Close the top of a water-jacketed condenser and give its exhaust cap something to screw onto. 300 a year.

Heights in mm from the jacket tube's upper end. The jacket is 25 mm outside and 22 inside. A 16 mm core tube carries the gas up through the middle and ends at 17. Cooling water at 2 bar fills the gap between the tubes, and must reach neither the gas nor the room. The exhaust fitting plugs into the core and has a 20 mm flange, 3 mm thick, that rests at 17. A knurled cap, 27 mm outside, pulls this flange down: its lower edge is at 4, its M22 x 1 thread runs from there to 18, then a 21 mm bore to its clamping face at 20.

The condenser goes through steam at 121 °C again and again, and its tubes are welded stainless steel 316L.

Water pushes on the ring between the tubes with 0.2 x 179 = 36 N, which is little; tightness over many steam cycles matters more. So the head is welded to both tubes, and it is turned from the same 316L.

A pilot of 21.75 mm goes 3 mm into the jacket and centres the head for the weld. The collar above it is 25 mm, flush with the jacket, so the torch runs on two equal edges. A 16.1 mm bore slides over the core. The head ends level with the core at 17 mm, where the second weld closes the water space.

The M22 x 1 thread starts above a 2 mm relief, so the cap can run down freely; the collar stops 0.5 mm short of the cap's edge. Above the thread a 20.4 mm rim carries the exhaust flange. At its thinnest, the wall beside the core is 2.15 mm.

The model, in CadQuery:

```python
"""Condenser head. The jacket tube's upper end, the brief's zero, is at z = 120 here."""

import cadquery as cq

JACKET_Z = (27, 120)
CORE_Z = (22, 137)


def turned(*profile):
    """Revolves (diameter, z) corners, closed along the axis."""
    points = [(0, profile[0][1]), *[(d / 2, z) for d, z in profile], (0, profile[-1][1])]
    return cq.Workplane("XZ").polyline(points).close().revolve(360, (0, 0), (0, 1))


CORE = (16, 1)

low, top = JACKET_Z[1], CORE_Z[1]
head = (
    turned((21.75, low - 3), (21.75, low), (25, low), (25, low + 3.5), (20.4, low + 3.5), (20.4, low + 5.5), (22, low + 5.5), (22, top - 5), (20.4, top - 4.2), (20.4, top))
    .faces(">Z")
    .workplane(origin=(0, 0, top))
    .hole(CORE[0] + 0.1)
)

result = head
```
